Two cameras tilt together, one on each side of a fixed round turret. Tie them together over the top, and carry a lamp there.

Datum: the tilt axis, midway between the cameras.
- Camera tops: flat, 66.5 mm above the axis, between 95 and 153 mm out on each side. M4 threads 124 out, 30 mm ahead of and behind the axis.
- Turret: a barrel of 80 mm radius about the axis, 52 mm to each side. It stays still while the cameras swing by ±90°.
- Lamp: 126 × 76 × 32 mm, 0.3 kg, with M4 threads underneath, 30 ahead and behind, 24 to each side.

If someone pushes one camera along its view with 200 N, assume that this part must hold it against the other. Outdoors. 80 a year.

The camera tops lie 66.5 mm above the axis, but the turret reaches 80, so a flat strap would hit it. I fold one strip of 3 mm 5052 up between the cameras, by 17.5 mm. Its underside then passes 84 mm from the axis, 4 mm clear of the turret at every angle, and the lamp's screw heads clear it too.

The legs slope at 45°, which takes four easy bends. The feet lie from 102 to 136 mm out, on the flat of the camera tops.

The strip is 84 mm wide, to take screws 60 mm apart at both cameras and lamp. That width also makes it stiff in plan: 200 N over the 248 mm between the cameras gives 50 N m, and about 17 MPa across the screw holes.

Eight 4.5 mm holes are cut by laser with the outline. Their play lets the feet settle on both cameras before the screws are tightened. Paint protects it outdoors.

CAD program (CadQuery, mm):

```python
"""Bridge."""

import math
import cadquery as cq

WALL_T = 3
CAMERA_S = 92
CAMERA_UP = 16
CAMERA_OUT = 124
SHIELD_T = 1.5
SHIELD_GAP = 3
BRIDGE_SCREWS = (-30, 30)
BRIDGE_FOOT, BRIDGE_UP = CAMERA_UP + CAMERA_S / 2 + SHIELD_GAP + SHIELD_T, 84
LIGHT_SCREWS = [(x, z) for x in (-30, 30) for z in (-24, 24)]
CLEAR = {3: 3.4, 4: 4.5, 5: 5.5, 6: 6.6, 8: 9}


def mirrored(path):
    return [(-x, *rest) for x, *rest in path[::-1]]


def make_bridge():
    """Ties the two cameras over the turret and carries the fill light: x is the view, z is up. The feet stand on z = 0, which is 66.5 above the tilt axis."""
    rise = BRIDGE_UP - BRIDGE_FOOT
    side = [(CAMERA_OUT - 22 - rise, rise), (CAMERA_OUT - 22, 0), (CAMERA_OUT + 12, 0)]
    # the upper face's corners at the 45 degree bends
    miter = WALL_T * math.tan(math.radians(22.5))
    upper = [
        (side[0][0] + miter, rise + WALL_T),
        (side[1][0] + miter, WALL_T),
        (side[2][0], WALL_T),
    ]
    bridge = (
        cq.Workplane("YZ")
        .polyline(mirrored(side) + side + upper[::-1] + mirrored(upper)[::-1])
        .close()
        .extrude(84 / 2, both=True)
    )

    # inner bend radii, then outer
    bridge = (
        bridge.edges("|X")
        .filter(lambda e: abs(e.Center().y) < CAMERA_OUT and 1 < e.Center().z < rise + 1)
        .fillet(WALL_T)
    )
    bridge = (
        bridge.edges("|X")
        .filter(
            lambda e: abs(e.Center().y) < CAMERA_OUT
            and (e.Center().z < 0.01 or e.Center().z > rise + WALL_T - 0.01)
        )
        .fillet(2 * WALL_T)
    )

    screws = [(x, y) for x in BRIDGE_SCREWS for y in (-CAMERA_OUT, CAMERA_OUT)]
    holes = (
        cq.Workplane("XY", origin=(0, 0, -1))
        .pushPoints(screws + LIGHT_SCREWS)
        .circle(CLEAR[4] / 2)
        .extrude(rise + WALL_T + 2)
    )
    return bridge.cut(holes)


# The upper outline runs back from the right foot to the left one.
def mirrored(path):
    return [(-x, *rest) for x, *rest in path[::-1]]


def make_bridge():
    """Ties the two cameras over the turret and carries the fill light: x is the view, z is up. The feet stand on z = 0, which is 66.5 above the tilt axis."""
    rise = BRIDGE_UP - BRIDGE_FOOT
    side = [(CAMERA_OUT - 22 - rise, rise), (CAMERA_OUT - 22, 0), (CAMERA_OUT + 12, 0)]
    # the upper face's corners at the 45 degree bends
    miter = WALL_T * math.tan(math.radians(22.5))
    upper = [
        (side[0][0] + miter, rise + WALL_T),
        (side[1][0] + miter, WALL_T),
        (side[2][0], WALL_T),
    ]
    outline = mirrored(side) + side + (mirrored(upper) + upper)[::-1]
    bridge = cq.Workplane("YZ").polyline(outline).close().extrude(84 / 2, both=True)

    # inner bend radii, then outer
    bridge = (
        bridge.edges("|X")
        .filter(lambda e: abs(e.Center().y) < CAMERA_OUT and 1 < e.Center().z < rise + 1)
        .fillet(WALL_T)
    )
    bridge = (
        bridge.edges("|X")
        .filter(
            lambda e: abs(e.Center().y) < CAMERA_OUT
            and (e.Center().z < 0.01 or e.Center().z > rise + WALL_T - 0.01)
        )
        .fillet(2 * WALL_T)
    )

    screws = [(x, y) for x in BRIDGE_SCREWS for y in (-CAMERA_OUT, CAMERA_OUT)]
    holes = (
        cq.Workplane("XY", origin=(0, 0, -1))
        .pushPoints(screws + LIGHT_SCREWS)
        .circle(CLEAR[4] / 2)
        .extrude(rise + WALL_T + 2)
    )
    return bridge.cut(holes)


result = make_bridge()
```
